Half of a 50 mm road wheel for a tracked robot: the disc on the robot's side, joined for good to an outer disc. It carries the wider tyre and the wheel's second bearing.

Depths are from the wheel's outer face.
- Outer disc: 13 mm hub ending at 16.5 mm, with a 9.6 mm spigot on to 24 mm, narrowing toward its end by 0.6° a side.
- Fixed steel journal: 6.75 mm at its 10 mm shoulder, 35.7 mm deep, narrowing outward by 0.6° a side. The wheel needs 0.2 mm of end play there.
- Tyre: 43.1 mm bore, 9 mm wide, its face at 32.5 mm.
- Guide horns pass between the discs, down to 21.6 mm deep, and reach in to 20 mm radius.
- Stalled, the tyre takes 33 N and the bearing 23 N.
- Grease must last between services.
- 30,000 a year, indoors with dust.

Two bearings far apart keep the wheel upright, so this disc's bore sits at the very end of the hub, from 30.5 to 35.5 mm deep. At stall it sees 23 N over about 6.9 × 4.6 mm, or 0.7 MPa, so plain ABS on greased steel will do. The bore carries the journal's 0.6° taper and bears along its length.

The hub's 10 mm end face meets the shoulder with 0.2 mm of play. It stands 3 mm proud of the tyre's face, so only this small ring can rub.

A 9.8 mm socket takes the outer disc's spigot with 0.1 mm all round for glue. It runs on 6.5 mm past the spigot's end, and that room holds the grease.

The tyre pushes on from the robot's side against a 46 mm flange, which begins 22.3 mm deep, 0.7 mm clear of the horns. The web is dished 5.4 mm. Everything draws along the axis, so the mould needs no slides.

The part in FreeCAD (millimetres):

```python
"""Inner disc, glued onto the outer disc's spigot. The wheel's outer face is at z = 0, and depths run toward -z."""

import math

import FreeCAD as App
import Part
from FreeCAD import Vector

WHEEL_W = 32.5
WALL = 1.8
RIM_D, FLANGE_D, FLANGE_T, RIM_LIP = 43, 46, 1.2, 0.9
INNER_TYRE_W = 9
DISH_DEPTH = 5.4
HUB_RING_D = 16
HEAD_DEPTH = 14.5
HUB_D, HUB_JOINT, HUB_END = 13, 16.5, 35.5
SPIGOT_D = 9.6
WHEEL_BORE = 6.5
LAND_L = 5
AXLE_SLEEVE_D = 10
PLAY = 0.2
LEAD_IN = 0.4
ROOT_R = 0.3
DRAFT_ANGLE, LEAN = 0.6, 0.1  # LEAN: the draft of a wall up to 10 deep
DRAFT = math.tan(math.radians(DRAFT_ANGLE))


def half_section(points, root_r=0):
    """A closed outline of (radius, z), to be revolved about z. root_r rounds its square and sharper inside corners."""
    corners = [Vector(r, 0, z) for r, z in points]
    bends = []
    for a, b, c in zip(corners[-1:] + corners, corners, corners[1:] + corners[:1]):
        u, v = (b - a).normalize(), (c - b).normalize()
        bends.append((b, u, v, math.copysign(u.getAngle(v), u.cross(v).y)))
    hand = math.copysign(1, sum(angle for _, _, _, angle in bends))

    # Each corner is a single point, or the start, middle and end of its arc
    path = []
    for corner, u, v, angle in bends:
        if root_r and angle * hand < -math.radians(60):
            half = abs(angle) / 2
            setback = root_r * math.tan(half)
            middle = corner + (v - u).normalize() * (root_r / math.cos(half) - root_r)
            path.append((corner - u * setback, middle, corner + v * setback))
        else:
            path.append((corner,))

    edges = []
    for here, following in zip(path, path[1:] + path[:1]):
        if len(here) == 3:
            edges.append(Part.Arc(*here).toShape())
        edges.append(Part.LineSegment(here[-1], following[0]).toShape())
    return Part.Face(Part.Wire(edges))


def bore_at(depth):
    """A point of the one cone that both discs' bores lie on."""
    return WHEEL_BORE / 2 + (depth - HEAD_DEPTH) * DRAFT, -depth


rim, hub, socket, ring, boss = RIM_D / 2, HUB_D / 2, (SPIGOT_D + PLAY) / 2, HUB_RING_D / 2, AXLE_SLEEVE_D / 2
shoulder, web, floor = WHEEL_W - INNER_TYRE_W, WHEEL_W - DISH_DEPTH, HUB_END - LAND_L
hollow = [(socket + LEAD_IN, -HUB_JOINT), (hub, -HUB_JOINT), (hub + 2 * LEAN, WALL - web), (ring, WALL - web),
          (rim - WALL - LEAN - LEAD_IN, RIM_LIP + WALL - WHEEL_W), (rim - WALL - LEAN, RIM_LIP + WALL + LEAD_IN - WHEEL_W), (rim - WALL, FLANGE_T - shoulder)]
tyre_seat = [(FLANGE_D / 2, FLANGE_T - shoulder), (FLANGE_D / 2, -shoulder), (rim, -shoulder), (rim - 1.5 * LEAN, LEAD_IN - WHEEL_W), (rim - LEAD_IN, -WHEEL_W)]
face = [(rim - RIM_LIP, -WHEEL_W), (rim - RIM_LIP - LEAD_IN, RIM_LIP - WHEEL_W), (ring, -web), (hub, -web), (hub - LEAN, -floor - 1), (boss + LEAN, -floor - WALL), (boss, -HUB_END)]
bearing_end = [(bore_at(HUB_END)[0] + LEAD_IN, -HUB_END), bore_at(HUB_END - LEAD_IN), bore_at(floor),
               (socket - (floor - HUB_JOINT) * DRAFT, -floor), (socket - LEAD_IN * DRAFT, -HUB_JOINT - LEAD_IN)]
disc = half_section(hollow + tyre_seat + face + bearing_end, ROOT_R).revolve(Vector(0, 0, 0), Vector(0, 0, 1), 360)

result = disc
Part.show(result)
```
